Under the drone's spray tank a strainer is held in the outlet by a plate that also carries two suction hoses. The strainer is cleaned daily, so the plate must come off by hand, and the hoses mustn't twist. Design the part that holds the plate to the tank's neck.

Datum: the neck's lower end, heights upward. The neck has an M60 x 3 outside thread up to 17 mm, and a 74 mm flange from 23 mm. The plate has a 56 mm flange, 4 mm thick, whose upper face must end at -2 mm. That squeezes the strainer's 2.5 mm rubber rim. Below the flange the plate is 47 mm across. A sensor stands 50 mm from the axis.

The load is the rubber's squeeze and half a metre of liquid. Fertiliser and grit get into everything there. 300 a year.

Since the hoses must stay still, this is a union nut: it turns while the plate doesn't. Acetal runs smoothly on a plastic thread and doesn't corrode. At 300 a year it is turned from bar, with no mould to pay for.

A 4 mm lip with a 48 mm opening passes the plate's 47 mm body and lifts its flange. Above the lip a 56.8 mm bore centres the flange with 0.4 mm all round.

The nut is 30 mm high and carries 14 mm of thread. About 11 mm engage, nearly four turns, which is plenty for a hand-tight joint. Closed, its rim ends 3 mm below the neck's flange, so nothing but the rubber stops it and the squeeze is always reached.

The outside is 72 mm, which fills the hand, leaves 6 mm of wall over the thread, or 5.3 mm under the knurl's grooves, and clears the sensor by 14 mm. A small bevel at the mouth helps the thread to start.

Smooth acetal slips in a wet hand, and this nut comes off daily. So a straight knurl of 1.6 mm pitch is cut into the outside over its full height: 141 grooves, 0.7 mm deep.

Below its thread the bore is 61 mm. At 60 mm it would be as wide as the neck's thread, which enters it by 6 mm, and would leave no clearance for grit. The extra millimetre gives 0.5 mm all round, and still leaves 4.8 mm of wall under the knurl's grooves.

CAD program (CadQuery, mm):

```python
"""Outlet cap. A knurled union nut, turned by hand. Nothing but the strainer's rubber flange stops it, and the hoses stay still.
z = 0 is the nut's lower face, 10 mm below the neck's lower end when closed"""

import math

import cadquery as cq

NECK_D = 60
PLATE_D = 56
PLATE_FLANGE = 4
PLATE_BOSS = 47
CAP_D = NECK_D + 12
CAP_LIP = 4
CAP_HIGH = 30
CAP_THREAD = 14
CAP_FREE = NECK_D + 1  # the bore below the thread, which leaves room for grit round the neck's thread
KNURLS = 141  # grooves, at a pitch of 1.6
CAP_CORE, CAP_RELIEF = PLATE_D + 0.8, CAP_LIP + PLATE_FLANGE  # the thread's core runs on, and centres the plate
CAP_INSIDE = [(NECK_D / 2 + 1, CAP_HIGH), (NECK_D / 2, CAP_HIGH - 1), (NECK_D / 2, CAP_HIGH - CAP_THREAD), (CAP_FREE / 2, CAP_HIGH - CAP_THREAD),
              (CAP_FREE / 2, CAP_RELIEF), (CAP_CORE / 2, CAP_RELIEF), (CAP_CORE / 2, CAP_LIP),
              (PLATE_BOSS / 2 + 0.5, CAP_LIP), (PLATE_BOSS / 2 + 0.5, 0)]
profile = [(CAP_D / 2, 0), (CAP_D / 2, CAP_HIGH), *CAP_INSIDE]

body = cq.Workplane("XZ").polyline(profile).close().revolve(360, (0, 0), (0, 1))
grooves = (
    cq.Workplane("XY")
    .polarArray(CAP_D / 2, 0, 360, KNURLS)
    .polygon(4, math.sqrt(2))  # half of it cuts a groove 0.7 deep
    .extrude(CAP_HIGH)
)

result = body.cut(grooves)
```
